The front castors of a 230 kg robot sit on a beam that rocks about a lengthwise pivot. Design the piece that hangs this pivot from the frame.

Datum: the underside of the steel floor pan.
- Pivot axis: level, fore and aft, 62 mm below the datum.
- Behind: the flat front face of a steel cross member, 40 mm deep from the datum. The part backs onto it.
- In front: two 3 mm ribs meet the part 86 mm ahead of that face. They brace an upright skirt plate, which crosses the pivot axis 90 mm ahead of the part.
- The rocking block is 72 mm long over its bush flanges and needs 2 mm of end play. A beam 40 mm wide lies across it, its top 17 mm below the datum, and tilts 3° each way.
- A 20 mm journal slides in from the front. An M12 bolt clamps it against the rear support only.
- Load: 3 kN upward, jolts included. Wet floors.
- 200 a year.

The block needs 72 + 2 = 74 mm between two supports, and the frame gives 86 mm overall. That leaves 6 mm for each leg, so I bend a U from 6 mm S235 plate, with its back welded under the pan and its rear leg on the cross member.

Half the load on each leg gives 1,500 / (20 × 6) = 12.5 MPa in the front hole, and 1,500 / (12 × 6) = 21 MPa on the bolt in the rear one. The legs are 100 mm wide at the top, for long welds, and taper to a 20 mm radius round the pivot. The back is 6 mm thick, so the beam has 11 mm above it, enough for its tilt.

Bending and welding would pull two finished holes out of line. Both are therefore made after welding: 13 mm at the rear for the bolt, and 20 mm at the front, reamed H7 so that the journal slides without shake.

The skirt plate leaves 90 mm ahead of the front hole, too little for a drill or reamer with its spindle, and from behind a 20 mm reamer does not pass the 13 mm hole. I therefore ask the skirt plate's designer for a 25 mm hole on the pivot axis, 62 mm below the datum, cut before the frame is welded. It passes the 20 mm reamer with 2.5 mm to spare all round, and through it the tools reach both legs. Without it the front hole cannot be made after welding.

Bare S235 would rust over wet floors, so the bracket is painted with the frame. The reamed hole is masked, as paint would take up the journal's clearance, and greased.

The model, in build123d:

```python
"""Beam bracket."""

import math
from functools import cache
from build123d import *

GAP = 1
PIVOT_BLOCK, PIVOT_FORK, PIVOT_EYE = (30, 69), (100, 86), 20  # side and length, which leaves the bushes 2 of play in the fork; the bracket's width and span, and the radius round its holes
PIVOT_D = 20
PIVOT_BORE = 13
CASTOR_H = 155
CASTOR_PAD = (110, 80, 8)
BRACKET_T = 6
BRACKET_R = 8
TUBE = 40
BASE_Z = 170
FOOT = 20


def frame(origin, x_dir, z_dir):
    return Plane(origin, x_dir, z_dir).location


POST_Z = BASE_Z + TUBE
BEAM_Z = CASTOR_H + CASTOR_PAD[2]
PIVOT_Z = BEAM_Z - PIVOT_BLOCK[0] / 2


def folded(line, t, r=None):
    """The section of sheet t thick along this middle line, bent at the inner radius r."""
    r, points = r or t, [Vector(*p) for p in line]
    ways = [(b - a).normalized() for a, b in zip(points, points[1:])]
    lefts = [Vector(-w.Y, w.X) for w in (ways[0], *ways, ways[-1])]
    shifts = [(a + b) * (t / 2 / (1 + a.dot(b))) for a, b in zip(lefts, lefts[1:])]
    with BuildSketch() as section:
        Polygon(*[p - s for p, s in zip(points, shifts)], *[p + s for p, s in zip(points, shifts)][::-1], align=None)
        for point, shift, before, after in zip(points[1:], shifts[1:], ways, ways[1:]):
            inward = shift * math.copysign(1, before.cross(after).Z)
            fillet(section.vertices().sort_by_distance(point + inward)[0], r)
            fillet(section.vertices().sort_by_distance(point - inward)[0], r + t)
    return section.sketch


def channel(width, height, t, r=None):
    """A U of these outer sizes, standing on its back."""
    x = (width - t) / 2
    return folded([(-x, height), (-x, t / 2), (x, t / 2), (x, height)], t, r)


@cache
def make_beam_bracket():
    """Its back lies under the floor pan on z = 0, and the bolt runs along y. The sleeve slides through the front leg, which is reamed H7 after welding."""
    (width, span), drop = PIVOT_FORK, POST_Z - PIVOT_Z
    with BuildPart() as bracket:
        extrude(Plane.YZ * Rot(0, 0, 180) * channel(span, drop + PIVOT_EYE + GAP, BRACKET_T, BRACKET_R), amount=width / 2, both=True)
        with BuildSketch(Plane.XZ) as side:
            with Locations((0, -drop)):
                Circle(PIVOT_EYE)
            Rectangle(width, 2 * FOOT)
            make_hull()
        extrude(amount=span, both=True, mode=Mode.INTERSECT)
        with Locations(frame((0, 0, -drop), (1, 0, 0), (0, 1, 0))):
            Hole(PIVOT_BORE / 2)
        with Locations(frame((0, -span / 2, -drop), (1, 0, 0), (0, -1, 0))):
            Hole(PIVOT_D / 2, BRACKET_T)
    return bracket.part


result = make_beam_bracket()
```
